- Houses the emergency stop and start buttons on a self-driving wheelchair's armrest.
- Datum: centre of a base plate, 37.6 x 67.6 mm, that is taped to the arm pad. The box goes down over it and may be 56 mm wide.
- The base has blocks at both ends, 7 mm thick and reaching 21 mm up, for 2.9 mm tapping screws, entering from the left and right sides at 30 mm ahead of and behind the datum, 16 mm up.
- Buttons: two for 16 mm panel holes. Heads are 24 and 19 mm across, ring nuts 20 mm, bodies 27 mm deep below the panel's top.
- One lead, 4 mm thick, leaves toward the front.
- People strike the stop button in a hurry. Light splashes.
- Just one is made each year.

A single small shell with holes on four faces is quickest printed in PA12 powder, with no tool and no drilling afterwards.

It is an open-bottomed box of 44 x 74 x 38 mm with 3 mm walls. The inside, 38 x 68 mm, slips over the base with 0.2 mm all round, so the base stiffens the walls when somebody hits the button. The height comes from the button bodies: 27 mm below the top still leaves 11 mm above the pad for wires and the base.

The two 16.3 mm holes are 30 mm apart. The ring nuts then have 10 mm between them, and the heads 8.5 mm, so a hand going for the stop is less likely to press start.

Four 3.4 mm holes in the long sides meet the base's blocks. A 6 mm hole in the front wall, 27 mm up, passes the lead. Alone, the hole leaves 1 mm open all round the lead and does not hold it, so splashes would get in and a tug would reach the buttons' terminals. Before the box goes onto its base, a cable tie 2.5 mm wide is therefore drawn tight round the lead, against the inside of the wall and with some slack left behind it. With its head it is about 8 mm across, too big to follow the lead out, so the wall takes the tug. The head points up, where it has 6 mm below the roof; the base's block ends 4 mm under the lead. The gap is then filled with neutral-curing silicone, as the acid kind corrodes terminals. Outer corners are rounded by 3 mm and the top edge by 1.5 mm, because forearms rest beside it.

CAD program (CadQuery, mm):

```python
"""Stop box."""

import cadquery as cq

CLEAR = {3: 3.4, 4: 4.5, 5: 5.5, 6: 6.6, 8: 9, 12: 12.5}
STOP_SIZE = (44, 74, 38)
STOP_WALL = 3
STOP_BUTTONS = (15, -15)
STOP_SCREWS = (30, 16)
PANEL_HOLE = 16.3

x, y, high = STOP_SIZE[0] / 2, STOP_SIZE[1] / 2, STOP_SIZE[2]

box = (
    cq.Workplane("XY")
    .rect(2 * x, 2 * y)
    .extrude(high)
    .edges("|Z")
    .fillet(3)
    .faces(">Z")
    .edges()
    .fillet(1.5)
)
cavity = (
    cq.Workplane("XY")
    .rect(2 * (x - STOP_WALL), 2 * (y - STOP_WALL))
    .extrude(high - STOP_WALL)
    .edges("|Z")
    .fillet(1)
)
buttons = (
    cq.Workplane("XY")
    .pushPoints([(0, at) for at in STOP_BUTTONS])
    .circle(PANEL_HOLE / 2)
    .extrude(high + 1)
)  # 16 mm panel buttons
screws = (
    cq.Workplane("YZ")
    .pushPoints([(side * STOP_SCREWS[0], STOP_SCREWS[1]) for side in (1, -1)])
    .circle(CLEAR[3] / 2)
    .extrude(x + 1, both=True)
)
lead = (
    cq.Workplane("XZ").center(0, 27).circle(6 / 2).extrude(y + 1)
)  # for the lead, held by a cable tie inside the wall and sealed with silicone

result = box.cut(cavity).cut(buttons).cut(screws).cut(lead)
```
